A hydraulic pump's outlet port must reach the customer clean and with its thread unharmed, so it needs a cover that stays in during transport and comes off by hand, without tools. The port is SAE J1926, 1 1/16-12: from its flat face a 15° seal cone narrows from 29.2 to 27 mm over 4.1 mm, and the thread follows, with its crests on a 25 mm circle and free depth to 23 mm below the face. The face is flat for at least 20 mm round the port's centre, and 3,000 covers are needed a year.

A push-in plug needs no turning, and LDPE is soft enough to give way at the thread without marking it. It is injection moulded, hollow and open to the outside. The outer walls narrow toward the closed end and the hollow widens toward the open one, so it leaves the mould without undercuts. The hollow is long enough for its taper to clear the ribs: if it were 4 mm shorter, they would come through into it by up to 0.09 mm, and the core would catch behind them by 0.03 mm.

The 36 mm rim, 2 mm thick, stands 4 mm off the port's face. Below it a tapered collar ends in a 27 mm shoulder, 4.1 mm below the face, which stops the plug and shuts the port just where the thread begins.

The nose beyond is 24.7 mm across and clears the thread's crests. Only three ribs on it grip: they reach 0.15 mm past the crests, and the wall behind them is about 1.1 mm thick and can yield. A nose that was tight all round would be harder to pull out. The pull-off force is still to be tested.

The 4 mm under the rim are for the fingertips, which get 4.3 mm in behind its edge to pull the plug. A rim flat on the face would give a hand no hold: there would be only its 0.5 mm rounding to get a nail under, and the hollow is smooth.

The part in FreeCAD (millimetres):

```python
"""Front plug. Z runs into the port from the rim's outer side; the port's face is at z = 6."""

import math
import FreeCAD as App
import Part
from FreeCAD import Vector

DRAFT = 1.5
LEAN = math.tan(math.radians(DRAFT))
FRONT_PORT = dict(d=26.99, pitch=25.4 / 12, cone=29.2, drill=25, spot=0)
SEAL_CONE = 15
PLUG_FIT = 0.15
PLUG_RIM = 2
PLUG_RIBS, PLUG_RIB, PLUG_PLAY = 3, 0.7, 0.15
FRONT_PLUG = dict(rim=36, bore=23, length=17, proud=4)  # proud: room for fingertips between rim and face


def turned(*points):
    """Revolves a half section of (radius, z); a third number rounds that corner."""
    corners = [Vector(p[0], 0, p[1]) for p in points]
    ends, arcs = [], []
    for i, p in enumerate(points):
        corner = corners[i]
        if len(p) == 3:
            r = p[2]
            back = (corners[i - 1] - corner).normalize()
            ahead = (corners[(i + 1) % len(corners)] - corner).normalize()
            half = back.getAngle(ahead) / 2
            start = corner + back * (r / math.tan(half))
            end = corner + ahead * (r / math.tan(half))
            middle = corner + (back + ahead).normalize() * (r / math.sin(half) - r)
            ends.append((start, end))
            arcs.append([Part.Arc(start, middle, end).toShape()])
        else:
            ends.append((corner, corner))
            arcs.append([])
    edges = []
    for i, arc in enumerate(arcs):
        edges += arc
        edges.append(Part.makeLine(ends[i][1], ends[(i + 1) % len(ends)][0]))
    return Part.Face(Part.Wire(edges)).revolve(Vector(0, 0, 0), Vector(0, 0, 1), 360)


def cone_depth(port):
    return (port["cone"] - port["d"]) / 2 / math.tan(math.radians(SEAL_CONE))


p = FRONT_PLUG
port = FRONT_PORT

grip = PLUG_RIM + p["proud"] + port["spot"] + cone_depth(port)
mouth = port["d"] / 2 + LEAN * (grip - PLUG_RIM)
nose = port["drill"] / 2 - PLUG_PLAY
floor = p["length"] - PLUG_RIM
rib = floor - grip - 0.5

body = turned((p["bore"] / 2, 0, 0.8), (p["rim"] / 2, 0), (p["rim"] / 2, PLUG_RIM, 0.5), (mouth, PLUG_RIM),
              (port["d"] / 2, grip), (nose, grip + port["pitch"] / 2),
              (nose - LEAN * (p["length"] - grip), p["length"], 1.5), (0, p["length"]), (0, floor),
              (p["bore"] / 2 - LEAN * floor, floor, 0.8))

first = turned((0, 0), (PLUG_RIB, 0), (PLUG_RIB - LEAN / 2 * rib, rib, 0.4), (0, rib))
first = first.translated(Vector(0, -(port["drill"] / 2 + PLUG_FIT - PLUG_RIB), grip))
ribs = [first.rotated(Vector(0, 0, 0), Vector(0, 0, 1), i * 360 / PLUG_RIBS) for i in range(PLUG_RIBS)]

result = body.multiFuse(ribs).removeSplitter()
Part.show(result)
```
